What clamps the outer rings of a stepper's thrust bearings from behind? That is your part. Datum: the rear face of the bearing pair, on the rotor's axis.

The housing is threaded M25 × 0.75 behind the pair, but its last full turn ends 0.1 mm behind the datum. A matched pair may be up to 0.5 mm shorter than nominal, and must still be clamped. The outer ring offers a face from 22 to 24 mm in diameter. The thread's core is 24.25 mm.

A lock nut of 17.8 mm diameter and 3 mm length spins inside your part. The plastic insulator of the stator's windings begins 3.4 mm behind the datum.

It must press with 500 N, which takes about 2 N m, bear 160 N of stall thrust besides, and be tightened from behind with the rotor in place. 1,000 a year, indoors, with a film of bearing grease.

A short bearing pair is the awkward case: the clamped face moves 0.5 mm forward, and so ends 0.6 mm beyond the last full thread. The nut therefore has a plain nose 0.6 mm long in front of its thread. At 23.8 mm diameter the nose clears the thread's core and covers most of the ring's face.

The whole nut is 2.8 mm long and stays 0.6 mm off the windings' insulator. That leaves 2.2 mm of thread, nearly three turns. With half of that length in shear, 660 N on about 84 mm² is 8 MPa.

The 20 mm bore clears the spinning lock nut by 1.1 mm. Four notches, 2.4 mm in diameter, open into that bore and take a pin spanner from behind. Full round pins of that size would reach 0.4 mm into the lock nut, so the spanner is a tube bored to 18.2 mm, with its pins cut away flush with the bore. The nut is turned from free-cutting steel on the end of a slug, which holds it while the notches are milled, and then parted off.

The model, in build123d:

```python
"""Ring nut. z = 0 bears on the outer rings of the bearing pair; the nut lies behind it, toward -z."""

from build123d import *

EDGE = 0.3  # broken edges and lead-ins
RING_THREAD = 25
RING_NUT_L = 2.8
RING_NUT_BORE = 20
RING_NOSE_D = 23.8
RING_NOSE_L = 0.6
RING_NOTCH_D, RING_NOTCH_AT = 2.4, 9.7  # for a pin spanner
DOWN = (Align.CENTER, Align.CENTER, Align.MAX)
CUT = Mode.SUBTRACT


def top(z):
    return Plane.XY.offset(z)


def hole(d, depth, lead=0.0):
    """A flat-bottomed hole with a chamfered mouth."""
    Cylinder(d / 2, depth, align=DOWN, mode=CUT)
    if lead:
        Cone(d / 2, d / 2 + lead, lead, align=DOWN, mode=CUT)


with BuildPart() as nut:
    with Locations(top(-RING_NOSE_L)):
        Cylinder(RING_THREAD / 2, RING_NUT_L - RING_NOSE_L, align=DOWN)
    chamfer(nut.faces().sort_by(Axis.Z)[-1].edges(), EDGE)
    Cylinder(RING_NOSE_D / 2, RING_NOSE_L, align=DOWN)
    hole(RING_NUT_BORE, RING_NUT_L)
    with PolarLocations(RING_NOTCH_AT, 4):
        hole(RING_NOTCH_D, RING_NUT_L)

result = nut.part
```
